Under the nose of a robotic mower, a swivelling front wheel is carried by an upright 8 mm stem, and this piece holds the stem's two plain bushes in the chassis, among mud and wet grass, 30,000 times a year. From the underside of the chassis floor, on the swivel axis, a blind socket goes up 21.5 mm, narrowing from 16.4 to 16 mm, and 3.5 mm screws enter the floor 24 mm to each side; the wheel's fork turns below -24 mm, with a 14 mm neck up to -16. The bushes are 10 mm outside and 10 mm long with flanges 15 mm across and 1 mm thick, whose outer faces must lie at 12 and -16 mm, and the wheel presses up with as much as 75 N, 24 mm off the axis.

The load tilts the stem with 75 x 24 = 1,800 N mm. With the middles of the bushes 18 mm apart, each is pushed sideways with about 100 N. That bends the tube with 5 MPa at most. Glass-filled polyamide takes up water and then loses over a third of its dry strength, but it still bears well over 50 MPa.

The piece is a tube through a flange. The upper part, 15.9 mm across at its end, has about 0.16 mm of play all round in the socket. The screws have 0.25 mm in their 4 mm holes, so a sideways push on the whole piece goes to the socket and not to them. The flange is 60 x 22 mm and 3 mm thick, like the tube's wall, so the moulding shrinks evenly. The flange and its screws take the tilt. With the wheel trailing, the flange bears on the floor at its long edge, 11 mm from the axis, and the two screws together pull 75 x (24 - 11) / 11 = 89 N. That is 45 N each, little for a 3.5 mm screw, and it bends the flange beside the tube with about 22 MPa, which it bears when wet, too.

The tube is 26 mm long from end to end, which puts the bushes' flanges at the heights asked for. Its bore is moulded undersize and reamed to 10 mm in one pass, because a moulded bore has draft, and both bushes need the same press fit on one line.

The model, in FreeCAD:

```python
"""Caster housing, about its swivel axis. x points to the mower's left, and z up from the lawn: the underside of the chassis floor lies at z = 96."""

import math
import FreeCAD as App
import Part
from FreeCAD import Vector

WALL = 3
PIN_DRAFT = 0.6
CLEAR_D = 4
FLOOR_Z = 96
BUSH_SEAT = 10
REAM_STOCK = 0.3
HOUSING_Z = (81, 107)
HOUSING_D = 16
HOUSING_SCREW_X = 24


def tan(degrees):
    return math.tan(math.radians(degrees))


def oblong(width, length, radius, z0, z1):
    box = Part.makeBox(width, length, z1 - z0, Vector(-width / 2, -length / 2, z0))
    upright = [e for e in box.Edges if e.BoundBox.ZLength > (z1 - z0) / 2]
    return box.makeFillet(radius, upright)


def post(d, root, tip, draft=PIN_DRAFT):
    """Round boss along z: d across at the tip, thicker by the draft at the root."""
    wide = d / 2 + abs(tip - root) * tan(draft)
    way = Vector(0, 0, 1 if tip > root else -1)
    return Part.makeCone(wide, d / 2, abs(tip - root), Vector(0, 0, root), way)


def turned(profile):
    """A profile (radius, z) turned about z."""
    points = [Vector(r, 0, z) for r, z in profile]
    face = Part.Face(Part.makePolygon(points + points[:1]))
    return face.revolve(Vector(0, 0, 0), Vector(0, 0, 1), 360)


reamed = True

(low, high), r = HOUSING_Z, BUSH_SEAT / 2
bore = [(r, low + 0.4), (r, high - 0.4)] if reamed else [(r - REAM_STOCK / 2, low + 0.55), (r - REAM_STOCK, FLOOR_Z - WALL / 2), (r - REAM_STOCK / 2, high - 0.55)]

housing = oblong(2 * HOUSING_SCREW_X + 12, 22, 10, FLOOR_Z - WALL, FLOOR_Z)
housing = housing.fuse([post(HOUSING_D - 0.1, FLOOR_Z, high), post(HOUSING_D, FLOOR_Z - WALL, low)]).removeSplitter()
housing = housing.cut(turned([(0, low), (r + 0.4, low), *bore, (r + 0.4, high), (0, high)]))
for x in (HOUSING_SCREW_X, -HOUSING_SCREW_X):
    housing = housing.cut(Part.makeCylinder(CLEAR_D / 2, WALL, Vector(x, 0, FLOOR_Z - WALL)))

result = housing.removeSplitter()
Part.show(result)
```
